We need the rear lid of a box that is worn on the back; 5 a year. The box's open edge is 150 wide and 340 high with 4 mm corner radii. Take that edge as the datum, with heights from the bottom and widths from the middle, plus to the wearer's left. A tongue 1.3 thick stands 3 mm out of the edge all round, its outer face 1.7 in from the outside. M4 inserts, 8 deep, sit flush in the edge at ±66 wide, 9 and 331 high, and one more at +66, 170 high. Each sits in a post inside the box that ends flush with the edge, and its hole goes on to 12 deep. Plugs and cables inside reach 31 mm past the edge. A flat tracking marker base, 36 across, is stuck on the outside at +48, 119 high. The lid comes off for service with hand tools, and its outside must not catch on clothes. Without the marker, the lid may stand out 40 mm at most.

Five lids a year don't pay for a mould, so this one is sintered from PA12 powder, which also allows deep posts and a fitted seam in one piece.

The lid is 35 deep with 3 mm walls. That leaves 32 inside, 1 more than the cables and plugs need. A rebate 3.3 deep round the rim takes the tongue with 0.3 of play and leaves an outer lip of 1.4.

Five posts run from the back wall to the rim, over the inserts, so the screws clamp post on post and don't bend the wall. Each has a 4.5 hole and a head bore of 8 × 4.5, which sinks an M4 cap head by 0.5. An M4 × 40 screw then reaches 9.5 past the rim, through the whole insert.

The rear edges are rounded to 2 mm for the sake of clothes. Three shallow round recesses, 16 across, run down the middle, clear of the marker.

The part in CadQuery (millimetres):

```python
"""Lid. Its rim lies at x = 0."""

import math
import cadquery as cq


def paired(x, ys):
    """Points left and right of the middle."""
    return [(side * x, y) for y in ys for side in (-1, 1)]


CLEAR = {2: 2.4, 2.5: 2.9, 3: 3.4, 4: 4.5, 5: 5.5, 6: 6.6}
COVER_H = 340
COVER_W = 150
LID_D = 35
COVER_R, LID_R, SEAM = 4, 2, 0.5
WALL, TONGUE_W, TONGUE_H, PRINT_GAP = 3, 1.3, 3, 0.3
POST_D, POST_IN, LID_BORE, LID_BORE_DEPTH = 14, 9, 8, 4.5  # lid posts
POSTS, SIDE_POST = paired(COVER_W / 2 - POST_IN, [POST_IN, COVER_H - POST_IN]), (COVER_W / 2 - POST_IN, COVER_H / 2)
LID_SCREWS = [*POSTS, SIDE_POST]  # what fills the box leaves no room for a post in the middle of the right wall
WINDOW_GAP = 1
SPOT_D, SPOT_DEPTH, SPOT_FROM, SPOT_STEP, SPOT_COUNT = 16, 0.5, 115, 87, 3  # round recesses down the middle of the lid

FORWARD = "YZ"  # x to the wearer's left, y up, z forward


def box_outline(depth, inset=0):
    """The outline of the box, reaching back from the rim."""
    return (
        cq.Workplane(FORWARD)
        .center(0, COVER_H / 2)
        .rect(COVER_W - 2 * inset, COVER_H - 2 * inset)
        .extrude(-depth)
        .edges("|X")
        .fillet(max(COVER_R - inset, 1))
    )


def box_room(depth):
    """The inside of box and lid, with the posts in the corners and on the left wall."""
    posts = (
        cq.Workplane(FORWARD)
        .pushPoints([*POSTS, (SIDE_POST[0] + WINDOW_GAP, SIDE_POST[1])])
        .rect(POST_D, POST_D)
        .extrude(-depth)
        .edges("|X")
        .fillet(POST_D / 2 - 2)
    )
    corners = (
        cq.Workplane(FORWARD)
        .pushPoints([(math.copysign(COVER_W / 2, y), 0 if z < COVER_H / 2 else COVER_H) for y, z in POSTS])
        .rect(2 * POST_IN, 2 * POST_IN)
        .extrude(-depth)
    )
    side = (
        cq.Workplane(FORWARD)
        .center(COVER_W / 2, SIDE_POST[1])
        .rect(2 * POST_IN, POST_D)
        .extrude(-depth)
    )
    return box_outline(depth, WALL).cut(posts).cut(corners).cut(side)


groove = box_outline(TONGUE_H + PRINT_GAP, WALL - TONGUE_W - PRINT_GAP).cut(
    box_outline(TONGUE_H + PRINT_GAP, WALL + PRINT_GAP)
)

lid = (
    box_outline(LID_D)
    .faces("<X").edges().fillet(LID_R)
    .faces(">X").edges().chamfer(SEAM)
    .cut(box_room(LID_D - WALL))
    .cut(groove)
)

front = cq.Workplane(cq.Plane(origin=(-LID_D, 0, 0), xDir=(0, -1, 0), normal=(-1, 0, 0)))
result = (
    lid.copyWorkplane(front)
    .pushPoints([(-y, z) for y, z in LID_SCREWS])
    .cboreHole(CLEAR[4], LID_BORE, LID_BORE_DEPTH)
    .copyWorkplane(front)
    .pushPoints([(0, SPOT_FROM + k * SPOT_STEP) for k in range(SPOT_COUNT)])
    .circle(SPOT_D / 2)
    .cutBlind(-SPOT_DEPTH)
)
```
